This shaft takes a worm reducer's torque to a large toothed sector that tilts a welding table. Positions run from the reducer's middle towards the upright.

- Reducer: hollow output, 60 bore, from −112 to +112, for an 18 × 11 × 140 key at its middle. Its nearer bearing is centred at 66. An end washer with an M10 screw clamps the shaft from the far end.
- Sector: 98 teeth, module 6, 25° pressure angle, shifted by −0.25, centre distance 333. Its teeth lie between 145 and 196.
- Outer bearing: 55 × 100 × 31, from 205 to 236, free to float in the upright. The shaft has to hold its inner ring.

Torque is 1,270 N m in the worst pose and 2,000 at the drive's limit. The tooth force in the worst pose is 34.5 kN. It turns slowly, both ways, with greased open teeth. 60 a year.

The centre distance asks for 13 teeth: 2 × 333 / 6 − 98. With a shift of +0.25 the root diameter is 66. A separate pinion on a 60 mm shaft would have a 3 mm wall, so I cut the teeth on the shaft itself.

It is 42CrMo4, turned, keyseated and hobbed; the teeth are induction hardened and both seats ground. The teeth are 55 wide and overlap the sector by 2 at each end. The collars beside them are 64, just under the root, so the hob runs out freely.

Bending between the two bearings is 34.5 × 50 × 104.5 / 154.5 = 1,170 N m, or 41 MPa at the root diameter, and 65 at the drive's limit.

The 64 collar butts on the reducer's sleeve. The far end stops 2 short of the sleeve's end, so the washer really clamps. A circlip holds the bearing against its shoulder, and both ground seats have a relief for the wheel.

The model, in FreeCAD:

```python
"""Tilt pinion shaft. Along +Z: journal, teeth between two collars, and the keyed seat of the reducer. The reducer's middle is at z = -362, and the upright lies towards -Z."""

import math
import FreeCAD as App
import Part
from FreeCAD import Vector

THREADS = {3: (0.5, 3.4, 5.5, 2.5), 4: (0.7, 4.5, 7, 3), 6: (1, 6.6, 10, 5), 8: (1.25, 9, 13, 6), 10: (1.5, 11, 16, 8), 12: (1.75, 13.5, 18, 10), 16: (2, 17.5, 24, 14)}
KEYWAYS = {12: (5, 3.3), 18: (7, 4.4)}  # DIN 6885, by the key's width: depth in the shaft and in the hub
TIGHT = 0.02
SLIP = 0.02
RELIEF_W, RELIEF_DEPTH = 2, 0.5  # run-out for the grinding wheel at a shoulder
CIRCLIP_SLOT = 2.15
CIRCLIP_DEPTH = 1.5
CIRCLIP_LAND = 5
REDUCER_X = -362
TILT_MODULE = 6
TILT_TEETH = 13
TILT_PRESSURE = 25
TILT_SHIFT = 0.25
BACKLASH = 0.2
ROOT_R = 2.5
TILT_FACE, TILT_SHAFT_D, TILT_COLLAR_D, TILT_KEY = 55, 60, 64, (18, 11, 140)  # the pinion is cut on its shaft; key DIN 6885 A
PINION_X, PINION_SHOULDER_X = -560, -567  # outer ends of the teeth and of the bearing's shoulder
PINION_JOURNAL_D = 55
PINION_BEARING_W = 31
WP_SLEEVE = 112
END_GAP = 2
SHAFT_THREAD = 22
SIDES = (-1, 1)


def turned(profile):
    """Revolves a closed profile of (radius, z) points about Z."""
    points = [Vector(r, 0, z) for r, z in profile]
    face = Part.Face(Part.makePolygon(points + points[:1]))
    return face.revolve(Vector(0, 0, 0), Vector(0, 0, 1), 360)


def drill_depth(size, depth):
    """The full-diameter depth of the core hole under a blind thread."""
    return depth + 3 * THREADS[size][0]


def blind_thread(z, size, depth):
    """A blind tapped hole down from z: thread, core hole and the drill's point."""
    core, deep = size - THREADS[size][0], drill_depth(size, depth)
    point = core / 2 * math.tan(math.radians(20))
    return turned([(0, z), (size / 2, z), (size / 2, z - depth), (core / 2, z - depth), (core / 2, z - deep), (0, z - deep - point)])


def key_face(d, z, key):
    """The floor of a parallel key's seat on the +X side of a shaft along Z; key: width, height, length."""
    width, _, length = key
    x, w, h = d / 2 - KEYWAYS[width][0], width / 2, (length - width) / 2
    a, b = Vector(x, -w, z - h), Vector(x, w, z - h)
    c, e = Vector(x, w, z + h), Vector(x, -w, z + h)
    return Part.Face(Part.Wire([
        Part.Arc(a, Vector(x, 0, z - length / 2), b).toShape(),
        Part.LineSegment(b, c).toShape(),
        Part.Arc(c, Vector(x, 0, z + length / 2), e).toShape(),
        Part.LineSegment(e, a).toShape(),
    ]))


def tangent_arc(start, tangent, end):
    """An arc from start to end that leaves start along a unit tangent."""
    chord = end - start
    bisector = tangent + chord * (1 / chord.Length)
    middle = start + bisector * (chord.Length / bisector.Length ** 2)
    return Part.Arc(start, middle, end).toShape()


def gear_face(module, teeth, shift=0.0, thinned=BACKLASH, tip=None, root=None, root_r=ROOT_R, angle=20):
    """The outline of an involute spur gear, with a tooth on +X."""
    pressure, pitch = math.radians(angle), module * teeth / 2
    base, tip, root = pitch * math.cos(pressure), tip or pitch + module * (1 + shift), root or pitch - module * (1.25 - shift)
    slope = lambda r: math.acos(base / max(r, base))
    involute = lambda a: math.tan(a) - a
    half = lambda r: (math.pi / 2 + 2 * shift * math.tan(pressure)) / teeth - thinned / (2 * pitch) + involute(pressure) - involute(slope(r))
    point = lambda r, a: Vector(r * math.cos(a), r * math.sin(a), 0)
    foot = root + root_r * (1 - math.sin(slope(root)))  # where the root's fillet meets the flank
    toe = half(foot) + root_r * math.cos(slope(root)) / (root + root_r)
    low, step, edges = max(base, foot), 2 * math.pi / teeth, []
    radii = [low + (tip - low) * (k / 5) ** 1.5 for k in range(6)]
    for middle in (k * step for k in range(teeth)):
        for side in SIDES:
            flank = Part.BSplineCurve()
            flank.interpolate([point(r, middle + side * half(r)) for r in radii])
            edges.append(flank.toShape())
            edges.append(tangent_arc(point(root, middle + side * toe), point(1, middle + side * (toe - math.pi / 2)), point(foot, middle + side * half(foot))))
            if foot < base:
                edges.append(Part.LineSegment(point(foot, middle + side * half(foot)), point(base, middle + side * half(base))).toShape())
        edges.append(Part.Arc(point(tip, middle - half(tip)), point(tip, middle), point(tip, middle + half(tip))).toShape())
        edges.append(Part.Arc(point(root, middle + toe), point(root, middle + step / 2), point(root, middle + step - toe)).toShape())
    return Part.Face(Part.Wire(Part.sortEdges(edges)[0]))


def ring_groove(d, low, high, depth):
    """A square groove in a shaft of diameter d along Z."""
    return turned([(d / 2 - depth, low), (d / 2 + 1, low), (d / 2 + 1, high), (d / 2 - depth, high)])


TILT_COLLAR_X, TILT_SHAFT_TOP, PINION_BEARING_X = REDUCER_X - WP_SLEEVE, REDUCER_X + WP_SLEEVE - END_GAP, PINION_SHOULDER_X - PINION_BEARING_W
TILT_SHAFT_END = PINION_BEARING_X - CIRCLIP_SLOT - CIRCLIP_LAND

journal, r, collar, end, top = (PINION_JOURNAL_D + TIGHT) / 2, (TILT_SHAFT_D - SLIP) / 2, TILT_COLLAR_D / 2, TILT_SHAFT_END, TILT_SHAFT_TOP
shaft = turned([(0, end), (journal - 1, end), (journal, end + 1), (journal, PINION_SHOULDER_X), (collar, PINION_SHOULDER_X), (collar, TILT_COLLAR_X), (r, TILT_COLLAR_X), (r, top - 1), (r - 1, top), (0, top)])
shaft = shaft.cut(ring_groove(PINION_JOURNAL_D, PINION_BEARING_X - CIRCLIP_SLOT, PINION_BEARING_X, CIRCLIP_DEPTH))
shaft = shaft.cut(ring_groove(PINION_JOURNAL_D, PINION_SHOULDER_X - RELIEF_W, PINION_SHOULDER_X, RELIEF_DEPTH))
shaft = shaft.cut(ring_groove(TILT_SHAFT_D, TILT_COLLAR_X, TILT_COLLAR_X + RELIEF_W, RELIEF_DEPTH))
teeth = gear_face(TILT_MODULE, TILT_TEETH, TILT_SHIFT, angle=TILT_PRESSURE).extrude(Vector(0, 0, TILT_FACE))
shaft = shaft.fuse(teeth.translated(Vector(0, 0, PINION_X)))
shaft = shaft.cut(key_face(TILT_SHAFT_D, REDUCER_X, TILT_KEY).extrude(Vector(TILT_KEY[1], 0, 0)))
shaft = shaft.cut(blind_thread(top, 10, SHAFT_THREAD))

result = shaft.removeSplitter()
Part.show(result)
```
